- Fixed axle for one small plastic gear in a toy; three in each toy, all to be the same part.
- Datum: underside of the tray that holds it; z up (mm).
- Tray: plastic, hole Ø1.98 from z 0 up to z 1.95, 2.05 or 4.05, by position. The pin is pressed in from below and must not turn or work upward.
- Gear: bore Ø2.2, turns freely; the highest ends at z 11.6.
- Deck: hole Ø2.3 from z 9.7, 6.8 or 11.8, in the same order, up to z 13.9 steadies the far end. The one from z 9.7 is only half round up to z 12.1, to clear the next gear. Discs slide over its top, so nothing may stand above z 13.9.
- Load: 1.8 N sideways, between z 4.3 and 6.6.
- Greased, indoors.
- 300,000 a year.

The far end has to enter the deck but stay under the discs. A length of 13.4 mm below the head gives at least 1.3 mm in the deck's hole where it is fully round, and leaves 0.5 mm to its top. The same length suits all three places.

A pin with a head, at 300,000 a year, is a cold-heading job in soft C10C wire, with no chips and little waste. The head is 4 mm across and 1.2 mm thick. It bears on the tray and sets how far the pin goes in. A straight knurl rolled under it, 1.5 mm long and 2.1 mm across its 24 ridges, bites 0.06 mm deep into the plastic all round and stops the pin from turning. A plain shank would have only 0.02 mm of squeeze in the Ø1.98 hole, which the moulding's tolerance can use up. The knurl ends 0.45 mm below the top of the shortest hole in the tray, so it can't touch a gear. Nickel plating keeps the running surface smooth and free of rust.

The diameter is 2 mm, for 0.2 mm of play in the gear. Even if the tray alone held the pin, the load would bend it with 1.8 N × 3.4 mm = 6 N mm, or 8 MPa, so strength decides nothing. The tip is pointed to 1.5 mm, to find gear and deck during assembly.

The part in build123d (millimetres):

```python
"""Feed pin, upside down against the brief: z 0 is the tray's underside, the head lies above it and the pin runs down."""

import math
from functools import cache
from build123d import *

SHAFT_D = 2
FEED_PIN_L = 13.4


def spot(axis, u, v, w):
    return Vector({"x": (w, u, v), "y": (u, w, v), "z": (u, v, w)}[axis])


def winding(points):
    return 1 if sum(a[0] * b[1] - a[1] * b[0] for a, b in zip(points, points[1:] + points[:1])) > 0 else -1


def outline(points, inset=0.0, on_axis=False):
    """A closed wire through (u, v) or (u, v, corner radius), drawn in by inset; with on_axis, an edge at u = 0 stays."""
    at = [Vector(p[0], p[1]) for p in points]
    hand = winding(points)
    corners = []
    for k, b in enumerate(at):
        a, c = at[k - 1], at[(k + 1) % len(at)]
        into, out = (b - a).normalized(), (c - b).normalized()
        bend = math.atan2(into.cross(out).Z, into.dot(out))
        first, second = (0 if on_axis and b.X == q.X == 0 else inset * hand for q in (a, c))
        b = b + (out * first - into * second) / math.sin(bend)
        r = points[k][2] if len(points[k]) > 2 else 0
        r = r and max(r - inset * math.copysign(1, bend * hand), min(r, 0.8))
        reach = r * math.tan(abs(bend) / 2)
        corners.append((b - into * reach, r and b + (out - into).normalized() * r * (1 / math.cos(bend / 2) - 1), b + out * reach))
    edges = []
    for (a, middle, b), following in zip(corners, corners[1:] + corners[:1]):
        edges += [Edge.make_three_point_arc(a, middle, b)] if isinstance(middle, Vector) else []
        edges.append(Edge.make_line(b, following[0]))
    return Wire(edges)


def turned(axis, at, profile, inset=0.0, half=None):
    """A profile of (radius, place along the axis) revolved about the axis through at; with half, only on the side that it points to."""
    along = spot(axis, 0, 0, 1)
    plane = Plane(spot(axis, *at, 0), Vector(half).cross(along) if half else spot(axis, 0.28, -0.96, 0), along)
    return Solid.revolve(Plane.XZ * Face(outline(profile, inset, True)), 180 if half else 360, Axis.Z).moved(plane.location)


PIN_HEAD = (2, 1.2)
KNURL_D, KNURL_L, RIDGES = 2.1, 1.5, 24  # it ends inside the shortest hole in the tray


def headed_pin(length):
    """Knurled under its head: the ridges are rolled up out of the grooves between them."""
    rise, core = (KNURL_D - SHAFT_D) / 2, SHAFT_D / 2 - 0.1  # the core lies hidden inside the knurl
    ridges = [(SHAFT_D / 2 + rise * (-1) ** k, math.pi * k / RIDGES) for k in range(2 * RIDGES)]
    rim = [(r * math.cos(turn), r * math.sin(turn)) for r, turn in ridges]
    with BuildPart() as pin:
        add(turned("z", (0, 0), [(0, -length), (0.75, -length), (SHAFT_D / 2, 0.4 - length), (SHAFT_D / 2, -KNURL_L), (core, -KNURL_L), (core, 0), (PIN_HEAD[0], 0), (*PIN_HEAD, 0.5), (0, PIN_HEAD[1])]))
        add(Solid.extrude(Face(outline(rim)), (0, 0, KNURL_L)).moved(Pos(0, 0, -KNURL_L)))
    return pin.solid()


@cache
def make_feed_pin():
    return headed_pin(FEED_PIN_L)


result = make_feed_pin()
```
